- Seat for the two charging contacts on the front of a robot's round plastic cover.
- The cover is 3 mm thick and slightly conical: radius 258.6 mm at the panel's middle height, smaller upwards by 1.5 degrees. It has two 6.6 mm holes, 46 mm apart, one above the other.
- The backs of both contacts must lie in one vertical plane, 264 mm from the cover's axis.
- Each contact is a 26 mm disc with a neck, 14 mm in diameter and 3 mm long, with flats 10 mm apart. An M6 stud runs on through the cover to nuts inside.
- The contacts must not turn while the nuts are tightened.
- 15 A at about 26 V; the two must stay insulated from each other.
- 150 a year, indoors.

The panel turns a curved, leaning wall into one flat, upright face. It is 58 x 112 mm, flat in front, with a back that follows the cone. The thickness therefore varies: 5.4 mm in the middle and 3.9 mm at the thinnest, still more than the contacts' 3 mm necks.

Two holes of 14.6 mm have flats 10.6 mm apart. They hold the necks against the spanner, so nobody needs to grip the contact faces. The same studs and nuts clamp the panel to the cover, and it needs no screws of its own.

The discs lie 20 mm apart on insulating plastic. At 150 a year a mould is not worthwhile, so I print it in black ABS with the flat face on the bed.

CAD program (build123d, mm):

```python
"""Charge panel. It lies on the drum; its origin is on the drum's axis."""

import math
from build123d import *

SIDES = (1, -1)  # upper and lower contact; the robot faces -y


def tan(degrees):
    return math.tan(math.radians(degrees))


DRAFT = 1.5
BASE_R = 261
DRUM_Z = 224
PANEL_Z, PANEL_W, PANEL_H, PANEL_Y = 314, 58, 112, -264
CONTACT_PITCH = 46
CONTACT_NECK = (14, 3)
CONTACT_FLATS = 10


def drum_radius(z):
    return BASE_R - (z - DRUM_Z) * tan(DRAFT)


CONTACT_Z = [PANEL_Z + side * CONTACT_PITCH / 2 for side in SIDES]

with BuildPart() as panel:
    with BuildSketch(Plane.XZ.offset(-PANEL_Y)):
        RectangleRounded(PANEL_W, PANEL_H, 5)
    extrude(amount=-12)
    Cone(drum_radius(PANEL_Z - PANEL_H), drum_radius(PANEL_Z + PANEL_H), 2 * PANEL_H, mode=Mode.SUBTRACT)
    with BuildSketch(Plane.XZ.offset(-PANEL_Y)):  # the flats hold the contacts against the spanner
        with Locations(*[(0, z - PANEL_Z) for z in CONTACT_Z]):
            Circle(CONTACT_NECK[0] / 2 + 0.3)
        Rectangle(CONTACT_FLATS + 0.6, PANEL_H, mode=Mode.INTERSECT)
    extrude(amount=-12, mode=Mode.SUBTRACT)

result = panel.part
```
